This plate joins the crossed slides of a wafer stage in vacuum. The datum is midway between the lower sliders, on their top faces.

- Below: sliders along x at y ±29, with M3 threads at x 0 and ±45. One must be able to float.
- Above: two pairs of rails along y, at x ±16.5, centred on y -11. A pair is 24 mm across and 105 long, with M2 screws every 15 mm, 9.5 mm off its centre line. Seats within ±0.015 mm.
- Motor and encoder between the pairs, at y -13.5 and 8.5, on M2 screws 13 and 9 mm apart along y. The motor's leads pass under the encoder.
- Underneath: strips 80 x 3.5 x 1 mm at y -3.5 and 11.5, faces at z -0.7.
- Stop pins, 3 mm: (0, -14), (±40, 1).
- For carrying, an M3 screw from below passes through at (33.5, -8) and pins both tables.
- Cable loop, 3 mm thick, at x -55.5, y 6 to 41; clips at (-49, 46), (-38, 57), (-38, 63).
- From x ±30 to ±50 the upper table passes at z 4; further out it stays above z 8.
- Load 8 N, travelling 75 mm. Bake 80 °C. 20 a year.

Height is scarce, so one milled aluminium plate serves both slides. Under the rails it is 4.5 mm thick, enough for the M2 screws to engage 4 mm. Beyond the beds it drops to 3 mm and clears the upper table by 1 mm.

Each pair of rails lies between shoulders 0.8 mm high and 24 mm apart. Cut in one set-up, they hold the ±0.015 mm. A channel 0.5 mm deeper between the rails gives the roller cage room.

The front lower slider is the datum and has countersunk screws, which centre it. At the rear, flat heads clamp 1.1 mm of metal over 3.4 mm holes, so that slider can find its own line before tightening.

The strips lie in recesses 0.4 mm deep, which leaves 0.1 mm for adhesive. A trough, 4 mm wide and 2 mm deep, guides the cable loop on the left wing, and an arm behind it takes the three clips.

CAD program (CadQuery, mm):

```python
"""Middle plate."""

import math

import cadquery as cq

PITCH = {2: 0.4, 3: 0.5, 4: 0.7, 6: 1}
CLEAR = {2: 2.4, 3: 3.4, 4: 4.5, 6: 6.6}
HEAD_BORE = {2: 4.2, 3: 6.5, 4: 7.5, 6: 11}
M2_DEEP = 5
PRESS = 0.02
LOW_GRIP = 1.1
SINK = 2.24
RAIL_W = 5.5
RAIL_H = 6
RAIL_L = 105
HOLE_PITCH = 15
GAP = 1
RAIL_HOLE = 3.5
SLIDER_W, FLOAT, TRAVEL = 11, 0.5, 75
SHOULDER_W = 1
SHOULDER_H = 0.8
GUIDE = (SLIDER_W + GAP) / 2
CHANNEL_W, CHANNEL_DEEP = 2 * GUIDE + GAP, 0.5
TROUGH_W = CHANNEL_W + 2 * RAIL_W
BED_W = TROUGH_W + 2 * SHOULDER_W
STOP_PIN = 3
MOTOR_L = 18
UNIT_H = 4.5
TIP = 0.5
LANE = 2
MOTOR_SCREW = 6.5
ENCODER_SCREW = 4.5
STRIP_L, STRIP_W, STRIP_T, GLUE = TRAVEL + 5, 3.5, 1, 0.1  # the elastic adhesive takes up the plates' growth in the bake
DRIVE_H, TIP_Z = FLOAT + RAIL_H, UNIT_H + TIP
RECESS_W, TRACK_DEEP = 4, SHOULDER_H + TIP_Z + STRIP_T + GLUE - DRIVE_H  # each strip lies in a recess, against its outer wall
TRACK_L, TRACK_OFF = STRIP_L + RECESS_W, LANE + (STRIP_W - RECESS_W) / 2
LEAD_OFF = 2.75
PAIR_WAY = 1.5  # groove for a motor's pair alone
TRANSIT = (33.5, -8)
WIRE_CLIP_DROP = 6.5
X_LOOP_X = -38  # two clips under the arm hold the cables from below and the leads of motor and encoder
X_SLIDE = 29
X_MOTOR = -1.5
X_ENCODER = 9.5
X_STOP = -14
Y_SLIDE, Y_BED, BED_T, WING_T, WING_X, WING_W, WAIST = 16.5, -11, 4.5, 3, 52, 14, 43.5
MIDDLE_SCREW, SPARE_X = 45, 22  # a spare thread in the end of one bed
Y_MOTOR, Y_ENCODER, Y_STOPS = -13.5, 8.5, [(-40, 1), (40, 1)]
Y_WIRES = [(LEAD_OFF, Y_MOTOR + MOTOR_L / 2), (LEAD_OFF, 22)]  # the Y motor's pair passes under the encoder
SHELF_X, SHELF_Y, Y_LOOP_X, LOOP_WAY, LOOP_FLOOR = 59, 6, -55.5, 4, 1  # the Y loop rolls in a trough on the left wing
LOOP_TROUGH = [(Y_LOOP_X, SHELF_Y - LOOP_WAY), (Y_LOOP_X, Y_BED + RAIL_L / 2 + LOOP_WAY)]
ARM_CLIPS = [(Y_LOOP_X + WIRE_CLIP_DROP, 46), (X_LOOP_X, 63), (X_LOOP_X, 57)]
ARM_OUT, ARM_IN, ARM_Y = 52, 33, 68
MIDDLE_ARM = [(ARM_OUT, Y_BED + RAIL_L / 2, 1.75), (ARM_OUT, 49, 3), (42, ARM_Y, 3), (ARM_IN, ARM_Y, 3), (ARM_IN, Y_BED + RAIL_L / 2, 3)]
BED_X, WING_IN, WING_OUT, MIDDLE_TOP = Y_SLIDE + BED_W / 2, X_SLIDE - WING_W / 2, X_SLIDE + WING_W / 2, BED_T + SHOULDER_H
MIDDLE_FRONT = [(BED_X - BED_W, -WING_OUT, 3), (BED_X - BED_W, Y_BED - RAIL_L / 2, 0), (BED_X, Y_BED - RAIL_L / 2, 0),
                (BED_X, -WING_OUT, 3), (WING_X, -WING_OUT, 6), (WING_X, -WING_IN, 5), (WAIST, -WING_IN, 3)]
MIDDLE_RIGHT = MIDDLE_FRONT + [(WAIST, WING_IN, 3), (WING_X, WING_IN, 5), (WING_X, WING_OUT, 6), (BED_X, WING_OUT, 3), (BED_X, Y_BED + RAIL_L / 2, 0)]
MIDDLE_LEFT = MIDDLE_FRONT + [(WAIST, SHELF_Y, 3), (SHELF_X, SHELF_Y, 0), (SHELF_X, Y_BED + RAIL_L / 2, 0)] + MIDDLE_ARM
UPPER_T = 9.5


def row(length):
    """Places of the holes along a rail."""
    return [HOLE_PITCH * (k + 0.5) - length / 2 for k in range(length // HOLE_PITCH)]


def both_halves(right, left):
    return right + [(-x, y, r) for x, y, r in reversed(left)]


RAIL_LINES = (-GUIDE - RAIL_HOLE, GUIDE + RAIL_HOLE)
Y_RAIL_HOLES = [(x + d, Y_BED + y) for x in (-Y_SLIDE, Y_SLIDE) for d in RAIL_LINES for y in row(RAIL_L)]
Y_UNIT_HOLES = [(0, y + s * d) for d, y in ((MOTOR_SCREW, Y_MOTOR), (ENCODER_SCREW, Y_ENCODER)) for s in (-1, 1)]
FRONT_HOLES, REAR_HOLES = ([(x, y) for x in (-MIDDLE_SCREW, 0, MIDDLE_SCREW)] for y in (-X_SLIDE, X_SLIDE))
X_TRACKS = [(0, X_MOTOR - TRACK_OFF), (0, X_ENCODER + TRACK_OFF)]


def rounded(corners, thickness):
    """A plate from corners (x, y, radius)."""
    body = cq.Workplane("XY").polyline([c[:2] for c in corners]).close().extrude(thickness)
    for radius in sorted({r for _, _, r in corners if r}):
        places = [(x, y) for x, y, r in corners if r == radius]
        body = (
            body.edges("|Z")
            .filter(lambda e: any(math.hypot(e.Center().x - x, e.Center().y - y) < 0.01 for x, y in places))
            .fillet(radius)
        )
    return body


def level(z):
    return cq.Workplane("XY", origin=(0, 0, z))


def wire_way(body, z, ends, width):
    """A groove along y with its floor at z."""
    (x, y0), (_, y1) = ends
    return (
        body.copyWorkplane(level(z))
        .pushPoints([(x, (y0 + y1) / 2)])
        .slot2D(y1 - y0 + width, width, 90)
        .cutBlind(UPPER_T)
    )


plate = rounded(both_halves(MIDDLE_RIGHT, MIDDLE_LEFT), MIDDLE_TOP)
plate = (
    plate.copyWorkplane(level(WING_T))
    .pushPoints([(s * (BED_X + WING_X / 2), 0) for s in (-1, 1)])
    .rect(WING_X, 2 * RAIL_L)
    .cutBlind(MIDDLE_TOP)
)
for width, depth in ((TROUGH_W, SHOULDER_H), (CHANNEL_W, SHOULDER_H + CHANNEL_DEEP)):
    plate = (
        plate.copyWorkplane(level(MIDDLE_TOP))
        .pushPoints([(-Y_SLIDE, Y_BED), (Y_SLIDE, Y_BED)])
        .rect(width, RAIL_L)
        .cutBlind(-depth)
    )
plate = plate.copyWorkplane(level(0)).pushPoints(X_TRACKS).slot2D(TRACK_L, RECESS_W).cutBlind(TRACK_DEEP)
plate = wire_way(plate, MIDDLE_TOP - PAIR_WAY, Y_WIRES, PAIR_WAY)
plate = wire_way(plate, LOOP_FLOOR, LOOP_TROUGH, LOOP_WAY)

plate = (
    plate.copyWorkplane(level(MIDDLE_TOP))
    .pushPoints([*Y_RAIL_HOLES, *Y_UNIT_HOLES, *ARM_CLIPS])
    .hole(2)
)
plate = plate.copyWorkplane(level(MIDDLE_TOP)).pushPoints([(0, X_STOP), *Y_STOPS]).hole(STOP_PIN - PRESS)
plate = plate.copyWorkplane(level(WING_T)).pushPoints([TRANSIT]).hole(CLEAR[3])
plate = plate.copyWorkplane(level(WING_T)).pushPoints(FRONT_HOLES[::2]).cskHole(CLEAR[3], SINK * 3, 90)
plate = (
    plate.copyWorkplane(level(MIDDLE_TOP))
    .pushPoints(FRONT_HOLES[1:2])
    .cskHole(CLEAR[3], SINK * 3 + 2 * SHOULDER_H, 90)
)
plate = (
    plate.copyWorkplane(level(MIDDLE_TOP))
    .pushPoints(REAR_HOLES)
    .cboreHole(CLEAR[3], HEAD_BORE[3], MIDDLE_TOP - LOW_GRIP)
)

# A blind thread, drilled three pitches deeper.
plate = (
    plate.copyWorkplane(cq.Workplane("XZ", origin=(0, Y_BED - RAIL_L / 2, BED_T / 2)))
    .pushPoints([(SPARE_X, 0)])
    .cboreHole(2 - PITCH[2], 2, M2_DEEP, M2_DEEP + 3 * PITCH[2])
)

result = plate
```
